The battery of a small quadcopter lies on a flat anodised aluminium plate under a strap, and slides when the craft brakes hard. Design what goes between them.

Datum in mm: origin midway between the motors, on the plate's top, nose to -y. The pack weighs up to 95 g and is up to 34 wide. The strap, 14.5 wide, crosses at y = 23.8 and presses the pack down; a crash can pull at the pack with 40 N.

The plate is free from y = -12 to 56, and between the strap's anchors at x = ±18. Flush screw heads, 3.8 across, lie at (0, -7.5), (±8, 3.6), (0, 29.5) and (±9.6, 46.5). They are undone only for repairs to the boards. Keep it light, and replaceable by the user.

Rubber grips both the plate and the pack's wrap. I take self-adhesive EPDM sheet, 1.5 thick, cut on a steel-rule die; a flat outline needs no mould.

The pad is 24 wide and runs from y = -0.5 to 41, so it supports the pack on both sides of the strap. Only its border is kept. Two legs 5 wide join at the front, and their rear ends turn inward to leave a gap of 6. The middle adds weight but little steadiness, and leaving it open keeps the screw at (0, 29.5) free.

The front part covers the two screws at (±8, 3.6). They are flush, so the pad lies flat, but it must be peeled off to reach them. I accept that for a rare repair. Corners are rounded 0.5 to 1, so that they don't start to lift.

CAD program (build123d, mm):

```python
"""Battery pad."""

from build123d import *

PAD_T = 1.5
PAD = [(7, -0.5, 1), (12, 3.8, 1), (12, 36, 1), (6.5, 41, 1), (3, 41, 0.5), (3, 36, 0.5), (7, 32.5, 1), (7, 7, 1), (4.7, 4.6, 1)]


def profile(plane, points):
    """A polygon on the plane; a third number rounds that corner."""
    with BuildSketch() as sketch:
        with BuildLine():
            if any(len(p) > 2 for p in points):
                FilletPolyline(*[p[:2] for p in points], radius=[p[2] if len(p) > 2 else 0 for p in points], close=True)
            else:
                Polyline(*points, close=True)
        make_face()
    return plane * sketch.sketch


PAD_OUTLINE = [(-x, y, r) for x, y, r in reversed(PAD)] + PAD

with BuildPart() as pad:
    extrude(profile(Plane.XY, PAD_OUTLINE), amount=PAD_T, dir=(0, 0, 1))

result = pad.part
```
